Ten a year, two for each boat: a clamp that holds a 7 mm round steel rod down on a flat painted deck.

- The rod lies on the deck and is the foot of a frame that carries a granule spreader.
- M6 screws with 12 mm washers go into nuts already fixed in the deck. They stand on one side of the rod only, 24 mm from its axis and 44 mm apart along it.
- A pull on the spreader's lid lifts the rod with up to 35 N at one clamp.
- The rod must not rattle under engine vibration, though its diameter varies a little.
- Water, mud and granule dust.

With screws on one side only, the clamp is a flat foot with a roof that reaches over the rod. The roof has two faces at 45 degrees. They touch the rod at two lines, and the deck is the third, so the rod is held sideways as well as down.

To stop rattle, the roof is folded 8 degrees further shut than it will sit: 37 degrees at the foot, where the program draws the seated 45. Screwing the foot down forces it open by about 1.2 mm at the rod. The foot yields before that: at 210 MPa it presses on the rod with 31 × 210 / 24 = 270 N, and has sprung only about 0.3 mm. So the first tightening sets most of the fold for good, and the last 0.3 mm stays as a spring that takes up small differences in size. That wants a thin, springy sheet that does not rust: 1.5 mm stainless 304, laser-cut, folded and tumbled.

The clamp is 95 mm long, so a 35 N lift at 24 mm bends the foot with 840 N mm over a modulus of 31 mm³ at the holes, about 27 MPa by itself. The grip has already bent the foot to its yield, but as it holds the rod down with 270 N, the lift mostly eases the rod's load on the deck and adds little to the foot's. Two 6.6 mm holes take the screws, with 10 mm of foot beyond their centres.

CAD program (CadQuery, mm):

```python
"""Frame clamp. A foot and a roof of two 45 degree faces over the wire, which is the brief's rod.
Drawn as it sits on the rod; it is made with 37 degrees, not 45, at the fold between foot and roof."""

import math
import cadquery as cq

SIDES = (1, -1)
CLEAR = {3: 3.4, 4: 4.5, 5: 5.5, 6: 6.6}  # clearance holes


def sin(degrees):
    return math.sin(math.radians(degrees))


def cos(degrees):
    return math.cos(math.radians(degrees))


def tan(degrees):
    return math.tan(math.radians(degrees))


def polar(centre, radius, angle):
    """The point at a radius and an angle from a centre."""
    return (centre[0] + radius * cos(angle), centre[1] + radius * sin(angle))


WIRE_D = 7
CLAMP_L = 95
CLAMP_T = 1.5
CLAMP_BOLT = 24
CLAMP_PITCH = 44
CLAMP_SCREWS = [(CLAMP_BOLT, s * CLAMP_PITCH / 2) for s in SIDES]
ROOF_END = 8.5  # straight length beyond the ridge

flank = WIRE_D / 2 * (1 + 2 * cos(45))  # half the roof's width on the deck
heel = flank + 2 * CLAMP_T * tan(22.5)
rise = flank / cos(45) - 2 * CLAMP_T * tan(22.5) - CLAMP_T

# centres of the two bends; the inside radius is the sheet's thickness
fold = (heel, 2 * CLAMP_T)
ridge = polar(polar(fold, 3 * CLAMP_T, 225), rise, 135)

inner_tip = polar(polar(ridge, CLAMP_T, 135), ROOF_END, 225)
outer_tip = polar(inner_tip, CLAMP_T, 135)

clamp = (
    cq.Workplane("XZ")
    # underside
    .moveTo(CLAMP_BOLT + 10, 0)
    .lineTo(heel, 0)
    .threePointArc(polar(fold, 2 * CLAMP_T, 247.5), polar(fold, 2 * CLAMP_T, 225))
    .lineTo(*polar(ridge, CLAMP_T, 45))
    .threePointArc(polar(ridge, CLAMP_T, 90), polar(ridge, CLAMP_T, 135))
    .lineTo(*inner_tip)
    # and back along the top
    .lineTo(*outer_tip)
    .lineTo(*polar(ridge, 2 * CLAMP_T, 135))
    .threePointArc(polar(ridge, 2 * CLAMP_T, 90), polar(ridge, 2 * CLAMP_T, 45))
    .lineTo(*polar(fold, CLAMP_T, 225))
    .threePointArc(polar(fold, CLAMP_T, 247.5), (heel, CLAMP_T))
    .lineTo(CLAMP_BOLT + 10, CLAMP_T)
    .close()
    .extrude(CLAMP_L / 2, both=True)
    # screw holes in the foot
    .copyWorkplane(cq.Workplane("XY", origin=(0, 0, CLAMP_T)))
    .pushPoints(CLAMP_SCREWS)
    .hole(CLEAR[6])
)

result = clamp
```
